Compressed air crosses from robot to tool through six small nozzles on a tool changer. Each plugs into a rubber seal whenever the robot picks up the tool.

Requirements, with z = 0 on the coupling face:
- Outside 9 mm, standing 10 mm high, smooth all round, and kind to the seal's lip.
- Air at up to 8 bar, which may carry moisture.
- It is held in an aluminium body, replaceable from above. The hole there has a 12 mm recess to z = -1.5, a 10.2 mm bore to -3, and M10 × 1 to -14.5, and is open below.
- No leak past the thread.
- The nearest neighbour is 16 mm away, centre to centre.
- 1,200 a year.

Moist air and a rubbing seal call for a surface that doesn't rust or wear through, so I turn it from stainless 303.

Spanner flats would spoil the smooth 9 mm outside. The key goes inside instead: a 5 mm bore runs down to the face, and below it a 4 mm hexagon is broached through the threaded part. The hexagon leaves about 14 mm² for the air, the narrowest point.

A collar of 11.92 mm drops into the 12 mm recess and stops the nipple at the right height. Under it the thread is relieved to 8.6 mm over a length of 1.5 mm. An O-ring of 1 mm cord lies there against the 10.2 mm bore, in a gap of 0.8 mm, so it is squeezed by a fifth and the thread needs no sealant.

The nose is rounded with 1.5 mm to open the seal's lip gently. The thread ends at z = -13, short of the end of the tapped hole.

CAD program (FreeCAD, mm):

```python
"""Air nipple."""

import FreeCAD as App
import Part
from FreeCAD import Vector
from math import cos, pi, radians, sin, tan

NIPPLE_D, NIPPLE_H, NIPPLE_BORE, NIPPLE_NOSE, NIPPLE_SEAT = 9, 10, 5, 1.5, 12
NIPPLE_COLLAR = 1.5
NIPPLE_THREAD = 10
NIPPLE_END = 13
NIPPLE_NECK = 8.6
NIPPLE_NECK_W = 1.5
NIPPLE_NECK_Z = -NIPPLE_COLLAR - NIPPLE_NECK_W
NIPPLE_KEY = 4
NIPPLE_PILOT = 4.1
NIPPLE_FIT = NIPPLE_SEAT - 0.08
NIPPLE_TOP = [(NIPPLE_BORE / 2, NIPPLE_H), (NIPPLE_D / 2, NIPPLE_H, NIPPLE_NOSE), (NIPPLE_D / 2, 0, 0.5), (NIPPLE_FIT / 2 - 0.3, 0),
              (NIPPLE_FIT / 2, -0.3)]
NIPPLE_TIP = [(NIPPLE_THREAD / 2, 0.7 - NIPPLE_END), (NIPPLE_THREAD / 2 - 0.7, -NIPPLE_END)]


def section(points):
    corners = [Vector(p[0], 0, p[1]) for p in points]
    return Part.Face(Part.makePolygon(corners + corners[:1]))


def turn(points):
    """A turned solid, its edges rounded where the points carry a third number."""
    solid = section(points).revolve(Vector(0, 0, 0), Vector(0, 0, 1), 360)
    for x, z, radius in (p for p in points if len(p) == 3):
        edges = [e for e in solid.Edges
                 if isinstance(e.Curve, Part.Circle)
                 and abs(e.Curve.Radius - x) < 1e-5
                 and abs(e.Curve.Center.z - z) < 1e-5]
        solid = solid.makeFillet(radius, edges)
    return solid


def bore(points):
    """The room of a stepped hole."""
    return turn([(0, points[0][1]), *points])


def point_length(d):
    """Length of a 118 degree drill point."""
    return d / 2 / tan(radians(59))


def drill_end(d, depth):
    return [(d / 2, -depth), (0, -depth - point_length(d))]


neck = [(NIPPLE_FIT / 2, -NIPPLE_COLLAR), (NIPPLE_NECK / 2, -NIPPLE_COLLAR), (NIPPLE_NECK / 2, NIPPLE_NECK_Z), (NIPPLE_THREAD / 2, NIPPLE_NECK_Z)]
nipple = turn([(0, NIPPLE_H), *NIPPLE_TOP[1:], *neck, *NIPPLE_TIP, (0, -NIPPLE_END)])
nipple = nipple.cut(bore([(NIPPLE_BORE / 2, NIPPLE_H), *drill_end(NIPPLE_BORE, 0)]))

key_r = NIPPLE_KEY / 2 / cos(pi / 6)
corners = [Vector(key_r * cos(i * pi / 3), key_r * sin(i * pi / 3), 0) for i in range(6)]
key = Part.Face(Part.makePolygon(corners + corners[:1])).extrude(Vector(0, 0, -NIPPLE_END))
pilot = Part.makeCylinder(NIPPLE_PILOT / 2, NIPPLE_END, Vector(0, 0, -NIPPLE_END))
nipple = nipple.cut(key).cut(pilot)

result = nipple.removeSplitter()
Part.show(result)
```
